One strap of a therapy shoe turns back through a wire loop, and this tab ties that loop to the sole against a pull of about 80 N. With x toward the toes from the ankle's axis and z up from the sole's underside, the loop's lower bar is 2.5 mm wire with 29.5 mm clear width, centred at x = 79, z = 28, and the pull leans 35 degrees from upright toward the toes. Below, the tab drops into a 3.2 mm gap between the sole's wall and the footbed, whose edge is notched for the rivets. The gap's floor is at z = 3, and the tab is held there by two 3 mm rivets at x = 60 and 72, z = 9.5. It gets damp, and 300 are made a year.

A tab sewn back on itself would hang on its stitches. This one goes up from the sole, round the wire and down into the sole again, so both rivets pass through both plies and the eye cannot open.

Webbing 1.5 mm thick makes two plies that nearly fill the 3.2 mm gap. It is 25 mm wide, which runs freely in the loop and leaves cloth on both sides of rivets 12 mm apart. Each rivet carries about 40 N.

The eye is 3 mm inside for the 2.5 mm wire. Just below it the second ply turns in at 45 degrees and lies on the first. Cloth does not keep such a turn by itself, so a box stitch joins the two plies there, and the loop stays at its height; the rivets still take the pull. The strip leans with the pull, so both edges are loaded alike. Its ends are cut level, 0.3 mm above the sole's floor. Cutting with heat seals the weave.

CAD program (OpenSCAD, mm):

```openscad
// Toe tab.

$fn = 96;
eps = 0.01;

SIDES = [-1, 1];
WEBBING_T = 1.5;
SHELL_DRAFT = 1;
SOLE_SIDE = [[-80, 57.5, 56.5], [150, 57.5, 40]];  // x, half width, corner radius
SOLE_TOP = 24;
SOLE_WALL = 3;
RIVET_Z = 9.5;
RIVET_D = 3;
RIVET_PITCH = 12;
WEBBING_END_Z = 3.3;
RIVET_SKIN = SOLE_SIDE[0][1] - (SOLE_TOP - RIVET_Z) * tan(SHELL_DRAFT);
UPPER_HALF = RIVET_SKIN - SOLE_WALL - 2 * WEBBING_T;
INSTEP_AT = [90, 73];
INSTEP_FALL = 35;
STRAP_W = 25;
TOE_STRAP_AT = 17;
LOOP_DROP = 33;
LOOP_PITCH = 10;
EYE_ANGLE = 45;  // under the loop, the tab's second ply turns in and lies on the first
PLY_GAP = 0.05;
RIVET_X = INSTEP_AT[0] + TOE_STRAP_AT / cos(INSTEP_FALL) - (INSTEP_AT[1] - RIVET_Z) * tan(INSTEP_FALL);

STRAP_Y = UPPER_HALF + WEBBING_T / 2;
EYE_R = 1.5 * WEBBING_T;
EYE_SLANT = (2 * WEBBING_T - PLY_GAP - 2 * EYE_R * (1 - cos(EYE_ANGLE))) / sin(EYE_ANGLE);

top = -LOOP_DROP - LOOP_PITCH;
strap_end = -130;
eye = [STRAP_Y + EYE_R, top];  // centres of the two bends
neck = eye + 2 * EYE_R * [cos(EYE_ANGLE), -sin(EYE_ANGLE)]
           - EYE_SLANT * [sin(EYE_ANGLE), cos(EYE_ANGLE)];

function arc(centre, r, from, to) =
    let (n = ceil(abs(to - from) * $fn / 360))
    [for (i = [0:n]) let (a = from + (to - from) * i / n) centre + r * [cos(a), sin(a)]];

// One face of the webbing, at a distance to the left of its middle line.
function face(left) = concat(
    [[STRAP_Y - left, strap_end]],
    arc(eye, EYE_R + left, 180, -EYE_ANGLE),
    arc(neck, EYE_R - left, 180 - EYE_ANGLE, 180),
    [[neck[0] - EYE_R + left, strap_end]]
);

function reversed(points) = [for (i = [len(points) - 1:-1:0]) points[i]];

module section() {
    polygon(concat(face(WEBBING_T / 2), reversed(face(-WEBBING_T / 2))));
}

// Where the section across the instep is drawn: y across, and up from the vamp's top.
module instep_line(start) {
    translate([INSTEP_AT[0], 0, INSTEP_AT[1]])
        rotate([0, INSTEP_FALL, 0])
            translate([start, 0, 0])
                rotate([90, 0, 90])
                    children();
}

module rivet_holes() {
    for (a = SIDES)
        translate([RIVET_X + a * RIVET_PITCH / 2, RIVET_SKIN + 1, RIVET_Z])
            rotate([90, 0, 0])
                cylinder(d = RIVET_D + 0.2, h = 1 + SOLE_WALL + 2 * WEBBING_T + eps);
}

// A strap across the instep, down to just above the sole's floor.
difference() {
    instep_line(TOE_STRAP_AT - STRAP_W / 2)
        linear_extrude(STRAP_W)
            section();
    translate([0, 0, WEBBING_END_Z - 100])
        cube(200, center = true);
    rivet_holes();
}
```
